- Hangs the left end of a gantry's rail in its cabinet and holds the fixed end of a drag chain.
- Datum: the rail housing's end face, at the rail's middle and back; x inward, y to the rear, z up.
- Housing: M3 threads at y ±10, z −4.5 and −37.5.
- Cabinet: an upright flange 2 mm outside the datum face, its lower edge at z 15. M5 holes at z 22, y −34.5, −17.5, −0.5 and 16.5. Cabinets vary by 2 mm in height.
- Chain: its end link is 23 mm wide, centred at y 49.5, with its underside at z −9.5. M3 screws at x 45.7 and 53.7, put in from above.
- Load: up to 45 N of weight, and 30 N m about the rail when the scoop jams at this end.
- Splashes; 300 a year.

The gap between housing and flange is 2 mm, so the bracket is a 2 mm plate between them. The jam's 30 N m acts in the plane of the sheet, where it is stiff. On the outer bolts, 51 mm apart, it comes to about 530 N.

Four upright slots, 5.5 x 10 mm, let M5 bolts shift 2.5 mm up or down to level the rail. They hold by clamping, so the bolts must be tight.

The chain's end lies behind the rail. The plate's rear edge runs out to y 61 there, and a shelf 23 mm wide folds inward for 60 mm with its top at z −9.5. Self-clinching nuts in two 4.2 mm holes take the chain's screws from above, so nobody has to hold a nut under the shelf.

DC01 is cheap, folds well and suits clinching. Powder coating protects it from splashes.

The part in CadQuery (millimetres):

```python
"""Left bracket. Its shelf holds the drag chain's fixed end."""

import math
import cadquery as cq

CLEAR = {3: 3.4, 4: 4.5}
CLINCH_HOLE = 4.2
LONG_BEAM = 620
SEAT_L = 44
SEAT_H = 42
END_SCREWS = [(y, z) for y in (-10, 10) for z in (-16.5, 16.5)]
CAR_BOTTOM = -43
X_AT = 5
END_X = LONG_BEAM / 2 + SEAT_L
WALL_T, WALL_FRONT, WALL_REAR, WALL_TOP = 2, -52, 34, 31
WALL_SLOTS, WALL_SLOT_Z, WALL_SLOT_W, WALL_SLOT_L = (-34.5, -17.5, -0.5, 16.5), 22, 5.5, 10  # for M5
SHELF_L, SHELF_Z = 60, -9.5
LINK = 20
CHAIN_H = 15
CHAIN_W = 23
END_LINK_SCREWS = (5, 13)  # from the chain's tip
X_CHAIN_R, X_CHAIN_LINKS, X_CHAIN_Y, X_CHAIN_START, X_CHAIN_BEND, X_CHAIN_LEVEL = 28, 35, 49.5, -33, 131, -260  # x from the carriage


def chain_joints(path, count):
    """The pins of count links, laid along path from its start."""
    joints, s = [path(0)], 0
    for _ in range(count):
        low, high = s + LINK / 2, s + 2 * LINK
        for _ in range(40):
            s = (low + high) / 2
            low, high = (s, high) if math.dist(path(s), joints[-1]) < LINK else (low, s)
        joints.append(path(s))
    return joints


def chain_path(start, bend, low, radius, level, end_z):
    """Along the lower run toward +x, up round the bend and back, sinking to end_z at level."""
    def point(s):
        s -= bend - start
        if s < math.pi * radius:
            turn = max(s, 0) / radius
            return bend + min(s, 0) + radius * math.sin(turn), low + radius * (1 - math.cos(turn))
        s -= math.pi * radius
        return bend - s, end_z + (low + 2 * radius - end_z) * max(1 - s / (bend - level), 0)
    return point


X_CHAIN = chain_joints(chain_path(X_CHAIN_START, X_CHAIN_BEND, CAR_BOTTOM + CHAIN_H / 2, X_CHAIN_R, X_CHAIN_LEVEL, SHELF_Z + CHAIN_H / 2), X_CHAIN_LINKS)


def chain_screws(joints):
    """Along the chain: the two screws of the moving end, and the two of the fixed end."""
    return [[round(tip[0] + d, 1) for d in END_LINK_SCREWS] for tip in (joints[0], joints[-1])]


SHELF_CHAIN = [(x + X_AT + END_X, X_CHAIN_Y) for x in chain_screws(X_CHAIN)[1]]

t, edge = WALL_T, WALL_REAR - 2 * WALL_T
near, far, low = X_CHAIN_Y - CHAIN_W / 2, X_CHAIN_Y + CHAIN_W / 2, SHELF_Z - 3 * t

plate = (
    cq.Workplane("YZ")
    .polyline([
        (edge, WALL_TOP), (WALL_FRONT, WALL_TOP), (WALL_FRONT, -SEAT_H),
        (edge, -SEAT_H), (far, low - 4 * t), (far, low), (edge, low),
    ])
    .close()
    .pushPoints([(y, WALL_SLOT_Z) for y in WALL_SLOTS])
    .slot2D(WALL_SLOT_L, WALL_SLOT_W, 90)
    .pushPoints([(y, z - SEAT_H / 2) for y, z in END_SCREWS])
    .circle(CLEAR[3] / 2)
    .extrude(-t)
    .edges("|X and (>Z or <Z)")
    .fillet(2)
)

# the folded shelf, with an inside radius of t
shelf = (
    cq.Workplane("XZ", origin=(0, near, 0))
    .moveTo(-t, low)
    .lineTo(-t, SHELF_Z - 2 * t)
    .tangentArcPoint((t, SHELF_Z), relative=False)
    .lineTo(SHELF_L, SHELF_Z)
    .lineTo(SHELF_L, SHELF_Z - t)
    .lineTo(t, SHELF_Z - t)
    .tangentArcPoint((0, SHELF_Z - 2 * t), relative=False)
    .lineTo(0, low)
    .close()
    .extrude(-CHAIN_W)
    .edges("|Z and >X")
    .fillet(2)
)

clinch_holes = (
    cq.Workplane("XY", origin=(0, 0, SHELF_Z))
    .pushPoints(SHELF_CHAIN)
    .circle(CLINCH_HOLE / 2)
    .extrude(-t)
)

result = plate.union(shelf).cut(clinch_holes)
```
